A pump camshaft runs in a sealed ball bearing, 47 mm outside, in an open bore of the pump housing. This part closes the bore on the drive side, keeps the bearing in and lets the shaft out.

All distances are from the housing's end face. The bearing's outer ring lies 2 mm deep; the shaft should float 0.1 mm toward this side. Outside the bearing the shaft is 19.5 mm in diameter and turns at up to 375 rpm. The belt pulley starts 9 mm out. The housing has three M4 threads on a 55 mm circle, for cap screws with heads 7 mm across and 4 high, and its top edge is 33 mm from the axis. The cams load the shaft only radially, and the bearing's own seals hold the grease. Two per machine, 500 a year.

The shape is round and the axial load small, so it is turned from 6061 bar, drilled and anodised.

A spigot 1.9 mm long reaches to 0.1 mm from the bearing, which sets the float. It is 46.95 mm across to centre in the 47 bore, and hollowed to 40, so that it can touch only the outer ring and stays off the turning inner one.

The flange is 4 mm thick. With 4 mm screw heads on it that makes 8 of the 9 mm before the pulley. Its diameter of 62 reaches as far as the heads, 31 mm from the axis, and stays below the housing's top edge. The 0.5 mm chamfer ends the flat at 30.5 mm, so each head overhangs it by 0.5 mm at its outermost point; 0.75 mm of flat is left there outside the 4.5 mm hole, enough for the small axial load. The shaft passes a 21 mm hole with 0.75 mm all round. There is no lip seal here, since the bearing has its own.

The part in FreeCAD (millimetres):

```python
"""Bearing cover."""

import math
import FreeCAD as App
import Part
from FreeCAD import Vector

Z = Vector(0, 0, 1)
CLEAR = {2.9: 3.4, 3: 3.4, 4: 4.5, 5: 5.5, 6: 6.6}
BEARING_ID, BEARING_OD, BEARING_W, BEARING_X = 20, 47, 14, 38
HOUSING_X = 54
COVER_D, COVER_T, COVER_PCD, END_FLOAT = 62, 4, 55, 0.2


def circle(diameter, count, first=0, z=0):
    angles = [math.radians(first + 360 * k / count) for k in range(count)]
    return [Vector(diameter / 2 * math.cos(a), diameter / 2 * math.sin(a), z) for a in angles]


def rods(d, spots, way, length):
    return [Part.makeCylinder(d / 2, length, s, way) for s in spots]


def turned(*profile):
    """Revolves the corners (diameter, z) about z."""
    points = [Vector(d / 2, 0, z) for d, z in profile]
    half = Part.Face(Part.makePolygon(points + points[:1]))
    return half.revolve(Vector(0, 0, 0), Z, 360)


def lathed(outside, inside):
    """Revolves an outer profile and a bore, both given with z rising."""
    return turned(*outside, *inside[::-1])


JOURNAL_END = BEARING_X + BEARING_W
COVER_SCREWS = circle(COVER_PCD, 3, 30)
COVER_SPIGOT = HOUSING_X - JOURNAL_END - END_FLOAT / 2
COVER_PROFILE = ([(BEARING_OD - 0.65, -COVER_SPIGOT), (BEARING_OD - 0.05, 0.3 - COVER_SPIGOT), (BEARING_OD - 0.05, 0), (COVER_D, 0), (COVER_D, COVER_T - 0.5), (COVER_D - 1, COVER_T)],
                 [(40, -COVER_SPIGOT), (40, 0.5), (BEARING_ID + 1, 0.5), (BEARING_ID + 1, COVER_T)])


def make_bearing_cover():
    cover = lathed(*COVER_PROFILE)
    return cover.cut(rods(CLEAR[4], COVER_SCREWS, Z, COVER_T))


result = make_bearing_cover()
Part.show(result)
```
